A spherical rod eye sits on a 19.95 mm pin between two steel levers whose inner faces are 37 mm apart, and its inner ring is 25 mm wide and 28 mm in diameter at its faces. One of these parts on each side keeps the eye central, so that the rod's lock nut, 34.6 mm over its corners, doesn't touch the levers as they swing. It sees only light side thrust, slow turning, water and dust. Make 300 a year.

There are 6 mm between the eye and each lever, and the lock nut has only 1.2 mm to spare each side. The spacer is 5.8 mm long, so the eye can wander by just 0.2 mm and still turns freely.

The outside is 28 mm, the same as the eye's inner ring. It bears on that ring alone and leaves the outer housing free to align itself. The bore of 20.25 mm slides over the pin with play, because the pin carries the load and the spacer only fills the gap.

Acetal runs dry against steel, doesn't rust, and won't score the levers when dust gets in. A steel washer would need grease. It is turned and parted from rod, with both outer edges broken by 0.5 mm.

The part in build123d (millimetres):

```python
"""Eye spacer."""

from build123d import *

PIN_D = 20
EYE_W = 25
CRANK_X = 18.5
SPACER_D = 28


def rounded(corners):
    """A polygon; a third number rounds that corner."""
    with BuildSketch() as sketch:
        Polygon(*[c[:2] for c in corners], align=None)
        for x, y, r in (c for c in corners if len(c) == 3):
            fillet(sketch.vertices().sort_by_distance((x, y, 0))[0], r)
    return sketch.sketch


def section(points):
    """Half a section (radius, z), to revolve about Z."""
    return Plane.XZ * rounded(points)


def make_spacer(outside, inside, length):
    with BuildPart() as spacer:
        revolve(section([(inside / 2, 0), (outside / 2 - 0.5, 0), (outside / 2, 0.5), (outside / 2, length - 0.5), (outside / 2 - 0.5, length),
                         (inside / 2, length)]), Axis.Z)
    return spacer.part


EYE_SPACER = (SPACER_D, PIN_D + 0.25, CRANK_X - EYE_W / 2 - 0.2)

result = make_spacer(*EYE_SPACER)
```
